- Middle side rail of a two-stack pallet lift. It joins the front column to the rear post and holds covers, lift guides and a shelf.
- Datum: front end, mid-height, outer face. The rear post's face is at 2,670 mm.
- Covers above and below are each held at 132, 704, 1,276, 1,498, 2,070 and 2,642 mm, on rows 48 mm above and below the middle, by M5 fasteners from outside.
- Two upright lift guides bear on the inner side at 1,142 and 1,588 mm, with up to 0.6 kN each, sideways.
- A shelf with 50 kg of equipment rests on top, from 2,240 to 2,665 mm.
- Up to 45 mm inward of the outer face is free.
- Dry warehouse; 40 a year.

A straight member with flat faces all round suits sawn tube: 120 x 40 x 4 in S235, cut to 2,670 mm. The 120 mm height puts both cover rows on the flat of the outer face, clear of the rounded corners.

Twelve M5 holes go through the outer wall only; the program draws them at the thread's 5 mm. They are drilled 4.2 mm and tapped after welding, and the 4 mm wall gives an M5 screw five turns, enough for a cover.

The guides bend the rail in its weak direction. With 0.6 kN at about 1.1 m from each end the moment is 0.7 kN m, or about 40 MPa. Strength is ample, but the rail alone would give about 7 mm. How much of that remains once the guides share the force with other rails has to be measured.

CAD program (build123d, mm):

```python
"""Long mid rail, about the middle of the tube. X runs to the rear, with the front end at X = -1335; the outer face is at Y = 20."""

from collections import namedtuple
from build123d import *

PALLET_L = 1200
STACK_PITCH = 1210  # front stack to rear stack
BAY = 1240  # to the rear wall, with one stack
REAR_ROOM = 140  # behind the rear wall
Unit = namedtuple("Unit", "name x stacks height pallets payload bay back mid")


def unit(name, x, stacks, height, pallets, payload):
    bay = BAY + (stacks - 1) * STACK_PITCH
    return Unit(name, x, stacks, height, pallets, payload, bay, bay + REAR_ROOM, (PALLET_L + (stacks - 1) * STACK_PITCH) / 2)


SHORT = unit("short", 0, 2, 2330, 6, 1000)
RAIL = (40, 120, 4)
POST = (80, 80, 4)
FRONT = -170
COLUMN_LIP = 30
RAIL_FRONT = FRONT + 10
COVER_SCREW = 5
SCREW_ROW = 48
COVER_FRONT = FRONT + COLUMN_LIP + 2
COVER_GAP = 2
COVER_INSET = 110


def rail_length(u):
    return u.back - POST[0] - RAIL_FRONT


def cover_width(u):
    """The last cover of a side is folded round the rear post."""
    return (u.back + 2 * COVER_GAP - COVER_FRONT) / u.stacks - COVER_GAP


def cover_middles(u):
    return [COVER_FRONT + cover_width(u) / 2 + k * (cover_width(u) + COVER_GAP) for k in range(u.stacks)]


def cover_holes(u):
    return [k * (cover_width(u) / 2 - COVER_INSET) for k in (-1, 0, 1)]


def cover_screws(u):
    return [middle + y for middle in cover_middles(u) for y in cover_holes(u)]


def tube_section(size, plane=Plane.YZ):
    w, h, wall = size
    with BuildSketch(plane) as section:
        RectangleRounded(w, h, 2 * wall)
        RectangleRounded(w - 2 * wall, h - 2 * wall, wall, mode=Mode.SUBTRACT)
    return section.sketch


def rail_holes(u, rows):
    return [(y - RAIL_FRONT - rail_length(u) / 2, z, COVER_SCREW) for y in cover_screws(u) for z in rows]


size = RAIL
length = rail_length(SHORT)
holes = rail_holes(SHORT, [-SCREW_ROW, SCREW_ROW])

with BuildPart() as part:
    extrude(tube_section(size), amount=length / 2, both=True)
    for x, z, d in holes:
        with Locations(Location((x, size[0] / 2, z), (90, 0, 0))):
            Cylinder(d / 2, 2 * size[2] + 2, mode=Mode.SUBTRACT)

result = part.part
```
